The loose handle of a toy's crank needs an axle that stays in the crank for good. The crank is acetal, with a 2.36 mm hole through 6 mm of material. The handle is a plastic sleeve 14 mm long: its bore is 3.25 mm at the tightest and 12.5 mm long, followed by an end recess 5.3 mm wide and 1.5 mm deep. The sleeve must turn freely and must not come off. A child can push with 20 N at the sleeve's far end, 14 mm from the crank, or pull just as hard along the axle. 50,000 a year, used indoors.

With 20 N at 14 mm, the bending moment where the pin enters the crank is 280 N·mm. On a 2.4 mm section that is 206 MPa, far beyond an unfilled plastic but within reach of headed steel. So the pin is cold headed from wire, which suits a small stepped piece in this number, and zinc plated.

Its tip is 2.4 mm thick and 5.5 mm long, 0.5 mm short of the hole's far side, and is pressed in. A knurl on the tip adds hold; the 20 N pull is to be tested. The shank steps up to 3 mm, and this shoulder stops the pin at the right depth.

The shank is 13 mm long, which gives the sleeve 0.5 mm of float. The head, 4.8 mm wide and 1.1 mm high, catches the sleeve and lies in its recess.

The model, in OpenSCAD:

```openscad
// Grip pin.

$fn = 96;

LEAD_IN = 0.3;
ARM_T = 5;
CRANK_BOSS_H = 1;
GRIP_L = 14;
GRIP_PLAY = 0.25;
GRIP_RECESS = 1.5;
GRIP_PIN_D = 3;
GRIP_TIP_D = 2.4;
GRIP_HEAD_D = 4.8;
GRIP_HEAD_H = 1.1;
GRIP_TIP_L = ARM_T + CRANK_BOSS_H - 0.5;
GRIP_SHANK_L = GRIP_L - GRIP_RECESS + 2 * GRIP_PLAY;

// The grip pin as (radius, z), from its knurled tip to its head; its shoulder is at z = 0.
module grip_pin_profile() {
    tip = GRIP_TIP_D / 2;
    shank = GRIP_PIN_D / 2;
    head = GRIP_HEAD_D / 2;
    top = GRIP_SHANK_L + GRIP_HEAD_H;

    polygon([
        [0, -GRIP_TIP_L],
        [tip - LEAD_IN, -GRIP_TIP_L],
        [tip, LEAD_IN - GRIP_TIP_L],
        [tip, 0],
        [shank, 0],
        [shank, GRIP_SHANK_L],
        [head, GRIP_SHANK_L],
        [head, top - LEAD_IN],
        [head - LEAD_IN, top],
        [0, top]
    ]);
}

// The knurl on its tip is drawn plain
rotate_extrude() grip_pin_profile();
```
